The head of a band saw hinges on this part, which turns on the machine's base to set the mitre. Datum: turning centre, on the base's top face; x toward the hinge, y to the rear, z up.

- Turns on a 20 mm ring standing 26.1 mm above the base, under an M12 screw's washer.
- Locked by an M10 bolt at radius 120 mm, 37° clockwise from x.
- Hinge: 16 mm rod along y at x 269, z 86. The head's bosses face each other at y -35.5 and 124.2.
- Feed cylinder, 36 mm across, centred at y -84 on a 10 mm shoulder screw (M8) at x 154, z 20.
- M10 stop screw at x 92, y -44; its head's top at z 98.
- Switch bracket: two M6 screws on the front, x 215 and 275, z 23.
- Earth screw M5; M4 screw for a pointer at radius 137 mm, in line with the bolt.
- Allow 1,000 N at hinge, cylinder or stop.
- 1,200 a year.

Interfaces at different heights, spread over 275 mm, suit one casting: sand-cast grey iron, with draft on its upright faces. A 16 mm plate joins them. An arm runs out to the clamp bolt, so the clamping force goes straight down to the base.

- The two ears are 20 mm thick at the rod and leave 8 mm of iron round it. Their outer faces lie at y -35.3 and 124, 0.2 mm from the head's bosses. Both holes are reamed in line in a jig, so the rod turns freely.
- The nose is milled to 26 mm, 0.1 mm below the ring's top. The centre screw therefore clamps the ring and leaves the swivel free.
- A post 26 mm across at its foot, with its top at z 80, carries the stop screw and its lock nut.
- The front is milled at y -64, 2 mm behind the cylinder. A 10 mm seat, 10 mm deep, supports the pin's shoulder, so its thread doesn't take the bending.

Four 8 mm holes, counterdrilled from below, hold the casting on the mill.

The part in CadQuery (millimetres):

```python
"""Swivel."""

import math

import cadquery as cq

UP = (0, 0, 1)
DOWN = (0, 0, -1)
FRONT = (0, -1, 0)
PITCH = {4: 0.7, 5: 0.8, 6: 1, 8: 1.25, 10: 1.5, 12: 1.75, 16: 4}  # metric coarse; 16 is Tr16x4
STOCK, DRAFT = 2, 2  # on castings


def polar(r, angle):
    return r * math.cos(math.radians(angle)), r * math.sin(math.radians(angle))


BASE_TOP = 642
SWIVEL_X = -50
CLAMP_R = 120
CLAMP_ANGLE = -37
RING_D = 20
PIVOT_X, PIVOT_Z, PIVOT_D = 219, 728, 16
EAR_X, EAR_Z, EAR_R, EAR_FRONT, EAR_REAR = PIVOT_X - SWIVEL_X, PIVOT_Z - BASE_TOP, 16, -35.3, 124
SWIVEL_T = 16
SWIVEL_BOSS = 26
SWIVEL_FRONT = -64
POST = (92, -44)
POST_H = 80
CLAMP, FIXTURE = polar(CLAMP_R, CLAMP_ANGLE), [(50, 0), (150, 20), (235, 0), (235, 70)]  # holes that hold it on the mill

# milled faces: the ranges in x, y and z that are cleared
SWIVEL_CUTS = {
    "foot": ((-40, 320), (-120, 150), (-STOCK - 5, 0)),
    "nose": ((-22, 22), (-22, 22), (SWIVEL_BOSS, 32)),
    "clamp": ((76, 132), (-104, -59), (SWIVEL_BOSS, 32)),
    "post": ((POST[0] - 16, POST[0] + 16), (POST[1] - 16, POST[1] + 16), (POST_H, POST_H + 4)),
    "front ear": ((EAR_X - 40, EAR_X + 40), (EAR_FRONT - 22, EAR_FRONT), (EAR_Z - 24, EAR_Z + 18)),
    "rear ear": ((EAR_X - 40, EAR_X + 40), (EAR_REAR, EAR_REAR + 22), (EAR_Z - 24, EAR_Z + 18)),
    "front": ((132, 310), (SWIVEL_FRONT - 5, SWIVEL_FRONT), (-12, 50)),
}

# mouths, way, d, depth, kind, point; way points out
SWIVEL_HOLES = {
    "ring": ([(0, 0, SWIVEL_BOSS)], UP, RING_D, 29, "ream"),
    "clamp": ([(*CLAMP, SWIVEL_BOSS)], UP, 10.5, 29),
    "fixture": ([(*p, -STOCK) for p in FIXTURE], DOWN, 8, SWIVEL_T + 5),
    "fixture seats": ([(*p, -STOCK) for p in FIXTURE], DOWN, 16, 6, "drill", 118),
    "pointer": ([(*polar(137, CLAMP_ANGLE), SWIVEL_BOSS)], UP, 4, 9, "tap"),
    "stop": ([(*POST, POST_H)], UP, 10, 32, "tap"),
    "cylinder seat": ([(154, SWIVEL_FRONT, 20)], FRONT, 10, 10, "spot"),  # the pin's shoulder bears in it
    "cylinder": ([(154, SWIVEL_FRONT + 10, 20)], FRONT, 8, 15, "tap"),
    "earth": ([(186, SWIVEL_FRONT, 14)], FRONT, 5, 10, "tap"),
    "switch": ([(x, SWIVEL_FRONT, 23) for x in (215, 275)], FRONT, 6, 13, "tap"),
    "pivot": ([(EAR_X, EAR_FRONT, EAR_Z)], FRONT, PIVOT_D, EAR_REAR - EAR_FRONT + 3, "ream"),
}


def hull(r0, r1, span, x, z0, z1):
    """Two circles, span apart, and their tangents, extruded with draft; the first is at x along the clamp's arm."""
    a = math.degrees(math.acos((r0 - r1) / span))
    (x0, y0), (x1, y1) = polar(r0, a), polar(r1, a)
    return (
        cq.Workplane("XY", origin=(0, 0, z0))
        .moveTo(x + x0, y0)
        .threePointArc((x - r0, 0), (x + x0, -y0))
        .lineTo(x + span + x1, -y1)
        .threePointArc((x + span + r1, 0), (x + span + x1, y1))
        .close()
        .extrude(z1 - z0, taper=DRAFT)
        .rotate((0, 0, 0), (0, 0, 1), CLAMP_ANGLE)
    )


def boss(x, y, d, z0, z1):
    return cq.Workplane("XY", origin=(x, y, z0)).circle(d / 2).extrude(z1 - z0, taper=DRAFT)


def lug(x, y, base, z, r, flare=DRAFT):
    """A cast lug, round about a hole along y at height z, with draft on all sides."""
    half = r / math.cos(math.radians(flare)) + (z - base) * math.tan(math.radians(flare))
    top = r * math.tan(math.radians(45 - flare / 2))
    face = (
        cq.Sketch()
        .polygon([(x - half, base), (x + half, base), (x + top, z + r), (x - top, z + r), (x - half, base)])
        .vertices(">Y")
        .fillet(r - 0.1)
    )
    drafted = (
        cq.Workplane("XY", origin=(x, (y[0] + y[1]) / 2, base))
        .rect(2 * (half + 9), y[1] - y[0])
        .extrude(z + r + 1 - base, taper=1.5)
    )
    return cq.Workplane("XZ", origin=(0, y[1], 0)).placeSketch(face).extrude(y[1] - y[0]).intersect(drafted)


def pilot(d, depth, kind):
    """The drill that comes first: its diameter and its depth to the shoulder."""
    if kind == "tap":
        return round(d - PITCH[d], 1), depth + 1.5 * PITCH[d] + 0.2
    if kind == "ream":
        return round(d - 0.3, 1), depth + 1
    return d, depth


def drill(d, depth, kind="drill", point=140):
    """What the tools take away for a hole down from the origin."""
    pilot_d, pilot_depth = pilot(d, depth, kind)
    tip = 0 if kind == "spot" else pilot_d / 2 / math.tan(math.radians(point / 2))
    profile = [(0, 1), (d / 2, 1)]
    if pilot_d != d:
        profile += [(d / 2, -depth), (pilot_d / 2, -depth)]
    profile += [(pilot_d / 2, -pilot_depth), (0, -pilot_depth - tip)]
    return cq.Workplane("XZ").polyline(profile).close().revolve(360, (0, 0, 0), (0, 1, 0))


def swivel_casting():
    low, front, top = -STOCK, SWIVEL_FRONT - 3, SWIVEL_BOSS + STOCK

    # plate; a corner (x, y, r) is rounded
    corners = [
        (0, -13, 0),
        (100, front, 20),
        (EAR_X + 24, front, 8),
        (EAR_X + 24, EAR_REAR + 5, 8),
        (EAR_X - 28, EAR_REAR + 5, 10),
        (150, 60, 60),
        (0, 14, 0),
    ]
    plate = cq.Sketch().polygon([(x, y) for x, y, _ in corners + corners[:1]])
    for x, y, r in corners:
        if r:
            plate = plate.reset().vertices(cq.selectors.NearestToPointSelector((x, y, 0))).fillet(r)
    plate.reset()
    body = cq.Workplane("XY", origin=(0, 0, low)).placeSketch(plate).extrude(SWIVEL_T - low, taper=DRAFT)

    # clamp's arm, ring boss, clamp pad and post
    arm = hull(17, 16, CLAMP_R + 8, 0, low, SWIVEL_BOSS - 2).faces(">Z").edges().fillet(2)
    body = (
        body.union(arm)
        .union(boss(0, 0, 31, SWIVEL_T, top))
        .union(hull(13, 10, 12, CLAMP_R, SWIVEL_T, top))
        .union(boss(*POST, 26, SWIVEL_T - 2, POST_H + STOCK))
    )

    # front rail
    x0, x1, y0, y1 = 138, EAR_X + 20, front - 0.5, front + 37
    rail = (
        cq.Workplane("XY", origin=((x0 + x1) / 2, (y0 + y1) / 2, low))
        .placeSketch(cq.Sketch().rect(x1 - x0, y1 - y0).vertices().fillet(4).reset())
        .extrude(33 - low, taper=DRAFT)
        .faces(">Z")
        .edges()
        .fillet(2)
    )
    body = body.union(rail)

    # ears
    for y in ((EAR_FRONT - 4, EAR_FRONT + 22), (EAR_REAR - 22, EAR_REAR + 4)):
        body = body.union(lug(EAR_X, y, SWIVEL_T - 2, EAR_Z, EAR_R, 4))
    return body


part = swivel_casting()

for (x0, x1), (y0, y1), (z0, z1) in SWIVEL_CUTS.values():
    part = part.cut(cq.Workplane("XY", origin=(x0, y0, z0)).box(x1 - x0, y1 - y0, z1 - z0, centered=False))

for mouths, way, *size in SWIVEL_HOLES.values():
    tool = drill(*size).val()
    for mouth in mouths:
        part = part.cut(cq.Workplane(obj=tool.moved(cq.Plane(origin=mouth, normal=way).location)))

result = part
```
